- A spoke that holds a drone's thin rotor guard at its distance from the arm, between two propellers.
- Measured outward from the rotor axis: the inner socket runs from 22 to 40 mm, the outer socket from 184 to 202 mm. Both are blind, in line, and bored 8.3 mm.
- The guard's edge, at 209 mm, may be pushed with 30 N in any direction. The guard has 17 mm to the nearest blade below its upper edge.
- It stands in the propellers' wash, indoors.
- Every gram counts in flight time.
- 200 a year.

A plain tube does this: 8 mm outside, to leave a bonding gap of 0.15 mm in the sockets, and 180 mm long, from one socket's bottom to the other's.

If one stay takes the whole 30 N across its end, the lever to the inner socket's mouth is 169 mm and the moment 5.1 N m. With a 0.5 mm wall the section modulus is 20.8 mm³, so the stress is 244 MPa. That is about half the yield of 7075-T6 but close to that of 6061-T6, so I take 7075. The end then moves about 8 mm, half the room to the blade, before the guard's rings share any load.

A solid rod would weigh 25 g; the tube weighs 6 g. It is sawn to length and anodised, with no holes to weaken it.

CAD program (build123d, mm):

```python
"""Stay. x = 0 is its inner end, 22 mm from the rotor axis; x points outward."""

from functools import cache
from build123d import *

STAY_D = 8
STAY_WALL = 0.5
STAY_FROM = 22
STAY_TO = 202
UP = (Align.CENTER, Align.CENTER, Align.MIN)


def tube(d, wall, length, holes=(), start=0):
    """Along x. holes: station, angle about the tube from +y toward +z, diameter, and whether through both walls."""
    with BuildPart() as part:
        with BuildSketch(Plane.YZ.offset(start)):
            Circle(d / 2)
            Circle(d / 2 - wall, mode=Mode.SUBTRACT)
        extrude(amount=length)
        for x, angle, hole, through in holes:
            with Locations(Pos(x, 0, 0) * Rot(angle - 90, 0, 0)):
                Cylinder(hole / 2, d + 2, align=(Align.CENTER,) * 3 if through else UP, mode=Mode.SUBTRACT)
    return part.part


@cache
def make_stay():
    return tube(STAY_D, STAY_WALL, STAY_TO - STAY_FROM)


result = make_stay()
```
